In a drone's dispenser, hollow balls of 20 to 25 mm must reach the pockets of a flat turning disc. Design the part that joins this disc to its shaft and carries a springy 8 mm stirring cord upright, 10 mm off the axis. Heights count from the disc's top face.

The disc has a 52 mm bore, three M4 screws from below on a 34 mm radius, and six 6.2 mm holes on a 42 mm radius, whose magnets end 15 mm down and must be kept in. Each screw stands midway between two of these holes. A fixed bearing tower, 28 mm across, rises through the bore to 27 mm. The shaft is 7.96 mm, ends at 43 mm with an M4 thread, and has a 3 x 20 mm cross pin at 30.6 mm. A fixed hood leaves a 42 mm opening from 27 to 30 mm and slopes down to 6 mm at a radius of 49. Torque: 1.5 N m stalled. Sixty a year.

A hollow cone with pegs, a slot and a blind bore would need several set-ups to machine, and 60 a year don't justify a mould. I have it sintered in PA12 and ream the 8 mm bore afterwards, so that the disc runs true. Sintering can stray by 0.3 mm, so a bore sintered at 8 mm might leave the reamer nothing to cut. The program therefore draws it at 7.6 mm, which leaves at least 0.1 mm on the diameter.

The skirt is 92 mm across and slopes up under the hood to a 37 mm hub, which turns with 2.5 mm of play in the 42 mm opening. Inside, the cone clears the tower by 1.5 mm at the side and 2 mm on top.

A 3.4 mm wide slot, open from below, drops over the cross pin. At 1.5 N m each half of the pin presses with about 107 N, or 6 MPa. An M4 screw through the top holds the cone down.

A 51.6 mm spigot centres the disc, and three holes take heat-set inserts for its screws. Six 5.4 mm pegs reach down to 0.3 mm above the magnets and shut them in. The cord is bonded in an 8.2 mm hole, 13 mm deep.

CAD program (CadQuery, mm):

```python
"""Agitator cone."""

import cadquery as cq

CLEAR_M4 = 4.5
INSERT_M4 = 5
PRINT_PLAY = 0.4
REAM_STOCK = 0.4  # on the diameter, more than sintering strays
FLOOR_Z = 34
FLOOR_T = 6
FLOOR_TOP = FLOOR_Z + FLOOR_T
DISC_Z = FLOOR_TOP + 1
DISC_T = 19
DISC_BORE = 52
POCKETS = 6
MAGNET_R = 42
CONE_SCREW_R = 34
MAGNET = (6, 3)
MAGNET_FLOOR = 1
PEG_D = 5.4
BEARING_698 = (8, 19, 6, 11.5)
TOWER_D = 28
TOWER_H = 47
SPINDLE_TOP = 63
DRIVE_PIN = (3, 20)
DRIVE_PIN_Z = 50.6
CONE_D, CONE_H, CONE_HUB_D, CONE_SHOULDER = 92, 46, 37, 24
FINGER_R = 10
FINGER_D = 8
FINGER_SUNK = 13


def turned(points):
    """A closed outline of straight lines (radius, z), revolved about Z."""
    return cq.Workplane("XZ").polyline(points).close().revolve(360, (0, 0, 0), (0, 1, 0))


CONE_Z = DISC_Z + DISC_T - FLOOR_TOP

cone = turned([(0, -3), (DISC_BORE / 2 - 0.7, -3), ((DISC_BORE - PRINT_PLAY) / 2, -2.4), ((DISC_BORE - PRINT_PLAY) / 2, 0), (CONE_D / 2, 0), (CONE_D / 2, 5),
               (CONE_HUB_D / 2, CONE_SHOULDER), (CONE_HUB_D / 2, CONE_H - 5), (CONE_HUB_D / 2 - 3, CONE_H), (0, CONE_H)])

finger_hole = (
    cq.Workplane("XY", origin=(0, FINGER_R, CONE_H))
    .circle(FINGER_D / 2 + 0.1)
    .extrude(-FINGER_SUNK)
)
cone = cone.cut(finger_hole)

pegs = (  # pegs shut the magnets in
    cq.Workplane("XY")
    .polarArray(MAGNET_R, 0, 360, POCKETS)
    .circle(PEG_D / 2)
    .extrude(-(DISC_T - MAGNET_FLOOR - MAGNET[1] - 0.3))
)
cone = cone.union(pegs)

cavity = turned([(0, -3), (23, -3), (23, 14), (TOWER_D / 2 + 1.5, CONE_SHOULDER - 3), (TOWER_D / 2 + 1.5, TOWER_H - CONE_Z + 2), (0, TOWER_H - CONE_Z + 2)])
cone = cone.cut(cavity)

spindle_bore = cq.Workplane("XY").circle((BEARING_698[0] - REAM_STOCK) / 2).extrude(SPINDLE_TOP - CONE_Z)  # reamed to 8 after sintering
cone = cone.cut(spindle_bore)

pin_slot = cq.Workplane("XY").box(
    DRIVE_PIN[1] + PRINT_PLAY,
    DRIVE_PIN[0] + PRINT_PLAY,
    DRIVE_PIN_Z - CONE_Z + DRIVE_PIN[0] / 2 + PRINT_PLAY,
    centered=(True, True, False),
)
cone = cone.cut(pin_slot)

screw_hole = cq.Workplane("XY").circle(CLEAR_M4 / 2).extrude(CONE_H + 1)
cone = cone.cut(screw_hole)

insert_holes = (
    cq.Workplane("XY")
    .polarArray(CONE_SCREW_R, 30, 360, 3)
    .circle(INSERT_M4 / 2)
    .extrude(9)
)
cone = cone.cut(insert_holes)

result = cone
```
